Closes the left side of a quadcopter's body, between floor and deck, to IP54. Arm loads pass through the plates. 100 a year.

From the body's centre (seen from the front, left is −x; rear +y, up +z), in mm:
- Plates at z ±30.1, M3 screws at x −72, y ±37. Their 2 mm foam gaskets are squeezed to 1.4.
- Gasket's outer edge: x −84, then parallel to both left-hand diagonals, 23 from them; from 114 out it narrows to 14 at 147 out.
- On each diagonal lies a 40 mm arm socket, with a 3 mm foam ring seated in 43 mm from 144 out. The next wall meets this one there. Two fins on the ring, 3.8 wide and reaching to z ±28.7, fill the seam above and below the socket, squeezed to 2.7.
- Outrigger, with 65 g of receiver and antenna: foot on x −86, M3 at y ±16, z 0.
- Data socket 6.4 × 10.8 at y 14, z 14.5; its 12.4 × 17 seal is squeezed to 2.
- Antenna jack, 6.35 thread, at y 45.5, z 16, nut face x −95.

With no arm load to carry, this is a weather skin with many fittings, and at 100 a year I sinter it from PA12, standing on end. The wall is 3 mm thick. Four bosses for the plate screws stand 1.4 mm above the rim and touch the plates, so they, not the screws' torque, set the gasket's squeeze. All M3 threads are brass inserts in 4 mm holes.

The outrigger bears on a pad 2 mm proud of the wall. A recess 2 mm deep round the data socket takes its seal, which the foot then closes. The antenna jack sits in a 13 mm boss, hollowed from inside to leave a 2.5 mm panel for the nut.

At the corners the wall's flanks clear the socket by 0.3. Its end is bored to 43 mm for the foam ring, and stops 1.35 short of the diagonal, so that it and the next wall squeeze the ring's fins between them. Its upper and lower edges are bevelled there, to bring the rim in to the gasket's narrowing outline.

The part in build123d (millimetres):

```python
"""Left wall."""

import math
from functools import cache
from build123d import *

CORNERS = (45, 135, 225, 315)  # rear right, rear left, front left, front right
BODY_H = 64
PLATE_T = 1.9
INSIDE = BODY_H / 2 - PLATE_T  # from the middle of the body to each plate
INSERT_D = 4
INSERT_HOLE = 7
FOAM_GAP = 2
BODY_X, BODY_Y, WALL = 84, 100, 3
SHOULDER = (57, 64.5, 97)  # where the end wall turns in toward a corner
CORNER_FROM, CORNER_TO, CORNER_HALF, TIP_HALF, FACET_DROP = 114, 147, 23, 14, 17
GASKET_GAP = 1.4
CORNER_SEAT = (43, 2.7)
END_SCREW, SIDE_SCREW = (37, 90), (72, 37)
BOSS_D, BOSS_H = 9, 10
PAD_W = 48
PAD_H = 50
PAD_T = 2
PAD_SCREW = 16
PANEL = 2.5
STALK_Y, STALK_Z, STALK_X, STALK_BOSS = 45.5, 16, 95, 13
SMA_HOLE = 6.6
SMA_FLANGE = 9
MOUTH = 162
SOCKET_L = 65
BARREL_D = 40
RIB_END = 18
PLAY = 0.4
DUCT = ((0, 14, 14.5), (68.1, 14, 27.5))
DUCT_SEAL = (12.4, 17)
SIDE_SOCKET = (6.4, 10.8)
UP = (Align.CENTER, Align.CENTER, Align.MIN)
CUT = Mode.SUBTRACT


def block(x, y, z, mode=Mode.ADD):
    """A box between the limits given along each axis."""
    with Locations((sum(x) / 2, sum(y) / 2, sum(z) / 2)):
        Box(abs(x[1] - x[0]), abs(y[1] - y[0]), abs(z[1] - z[0]), mode=mode)


def rod(d, start, end, mode=Mode.ADD):
    """A cylinder from one point to another."""
    way = Vector(end) - Vector(start)
    with Locations(Plane(start, z_dir=way).location):
        Cylinder(d / 2, way.length, align=UP, mode=mode)


def posts(d, spots, z0, z1, mode=Mode.ADD):
    """Upright cylinders at each of the spots."""
    with Locations(*[(x, y, min(z0, z1)) for x, y in spots]):
        Cylinder(d / 2, abs(z1 - z0), align=UP, mode=mode)


def outline(points, plane=Plane.XY):
    """A polygon; a third number rounds that corner."""
    points = list(points)
    if sum(a[0] * b[1] - a[1] * b[0] for a, b in zip(points, points[1:] + points[:1])) < 0:
        points.reverse()
    with BuildSketch(plane) as sketch:
        Polygon(*[p[:2] for p in points], align=None)
        for x, y, radius in [p for p in points if len(p) == 3]:
            fillet(sketch.vertices().sort_by_distance((x, y, 0))[0], radius)
    return sketch.sketch


def rounded(w, h, r, at=(0, 0), plane=Plane.XY):
    with BuildSketch(plane) as sketch:
        with Locations(at):
            RectangleRounded(w, h, r)
    return sketch.sketch


def four(x, y):
    return [(x, y), (-x, y), (-x, -y), (x, -y)]


def polar(r, angle):
    return r * math.cos(math.radians(angle)), r * math.sin(math.radians(angle))


def turned(u, v, angle=45):
    """A point of a corner's frame in the body's."""
    c, s = polar(1, angle)
    return u * c - v * s, u * s + v * c


def whole(quarter):
    """An outline from its rear right quarter."""
    half = quarter + [(-p[0], *p[1:]) for p in reversed(quarter)]
    return half + [(p[0], -p[1], *p[2:]) for p in reversed(half)]


def wall_outline(inset=0, tip=CORNER_HALF):
    flank = CORNER_HALF * math.sqrt(2)
    quarter = [(BODY_X, BODY_X - flank), *([turned(CORNER_FROM, -CORNER_HALF)] if tip < CORNER_HALF else []),
               turned(CORNER_TO, -tip), turned(CORNER_TO, tip), turned(CORNER_FROM, CORNER_HALF), (SHOULDER[0], BODY_Y)]
    with BuildSketch() as sketch:
        add(outline(whole(quarter)))
        if inset:
            offset(amount=-inset, kind=Kind.INTERSECTION)
    return sketch.sketch


def facet(angle, side, up, inset):
    """The wedge that bevels one edge of a corner. It starts from a point on that edge, clear of the shoulder, and grows toward the arm."""
    grow, top, start = 1.2, INSIDE - GASKET_GAP, CORNER_FROM - inset / 2
    u = start + grow * (CORNER_TO - CORNER_FROM)
    wide, drop, half = grow * (CORNER_HALF - TIP_HALF), grow * FACET_DROP, CORNER_HALF - inset
    at = lambda u, v, z: Vector(*turned(u, side * v, angle), up * z)
    ends = [at(u, half - 1.5 * wide, top + drop / 2), at(u, half + wide / 2, top - 1.5 * drop), at(u, half + wide / 2, top + drop / 2)]
    return Solid.make_loft([Wire.make_polygon(ends), Vertex(at(start, half, top))], True)


@cache
def hull():
    """The ring of walls, before it is parted on the diagonals."""
    top, edges = INSIDE - GASKET_GAP, [(a, s, z) for a in CORNERS for s in (1, -1) for z in (1, -1)]
    seat = MOUTH - RIB_END - 0.2
    with BuildPart() as room:
        extrude(wall_outline(WALL), top, both=True)
        for edge in edges:
            add(facet(*edge, WALL), mode=CUT)
    with BuildPart() as ring:
        extrude(wall_outline(), top, both=True)
        for edge in edges:
            add(facet(*edge, 0), mode=CUT)
        add(room.part, mode=CUT)
        for angle in CORNERS:
            rod(BARREL_D + 0.6, (*polar(MOUTH - SOCKET_L - 1, angle), 0), (*polar(MOUTH, angle), 0), CUT)
            rod(CORNER_SEAT[0], (*polar(seat, angle), 0), (*polar(MOUTH, angle), 0), CUT)
            extrude(outline([turned(seat + 10 + u, v, angle) for u, v in four(10, CORNER_SEAT[1] / 2)]), BODY_H, both=True, mode=CUT)
    return ring.part


def wall_blank(angle):
    """The quarter of the hull that faces that way, with its side interface and the bosses for the plates."""
    out = BODY_Y if angle % 180 else BODY_X
    across, along = END_SCREW if angle % 180 else SIDE_SCREW[::-1]
    with BuildPart() as wall:
        add(hull(), rotation=(0, 0, -angle))
        extrude(outline([(0.15, 0), (200.15, -200), (200.15, 200)]), BODY_H, both=True, mode=Mode.INTERSECT)
        extrude(rounded(PAD_W, PAD_H, 5, plane=Plane.YZ.offset(out - 1)), PAD_T + 1)
        for side in (1, -1):
            rod(BOSS_D, (out - 7, side * PAD_SCREW, 0), (out, side * PAD_SCREW, 0))
            rod(INSERT_D, (out + PAD_T - INSERT_HOLE, side * PAD_SCREW, 0), (out + PAD_T, side * PAD_SCREW, 0), CUT)
            for up in (1, -1):
                spot = [(along, side * across)]
                block((along, out - 1), (side * across - 2, side * across + 2), (up * (INSIDE - BOSS_H), up * (INSIDE - 2)))
                posts(BOSS_D, spot, up * (INSIDE - BOSS_H), up * INSIDE)
                posts(INSERT_D, spot, up * (INSIDE - INSERT_HOLE), up * INSIDE, CUT)
    return wall.part


@cache
def make_right_wall():
    with BuildPart() as wall:
        add(wall_blank(0))
        rod(STALK_BOSS, (BODY_X - 1, STALK_Y, STALK_Z), (STALK_X, STALK_Y, STALK_Z))
        rod(SMA_FLANGE + 0.6, (BODY_X - WALL - 3, STALK_Y, STALK_Z), (STALK_X - PANEL, STALK_Y, STALK_Z), CUT)
        rod(SMA_HOLE, (BODY_X, STALK_Y, STALK_Z), (STALK_X, STALK_Y, STALK_Z), CUT)
        face = Plane.YZ.offset(BODY_X + PAD_T)
        extrude(rounded(*[size + PLAY for size in SIDE_SOCKET], 0.5, DUCT[0][1:], face), -PAD_T - WALL, mode=CUT)
        extrude(rounded(*[size + PLAY for size in DUCT_SEAL], 3, DUCT[0][1:], face), -FOAM_GAP, mode=CUT)
    return wall.part


part = make_right_wall()
plane = Plane.YZ

with BuildPart() as piece:
    add(part)
    mirror(about=plane, mode=Mode.REPLACE)

result = piece.part
```
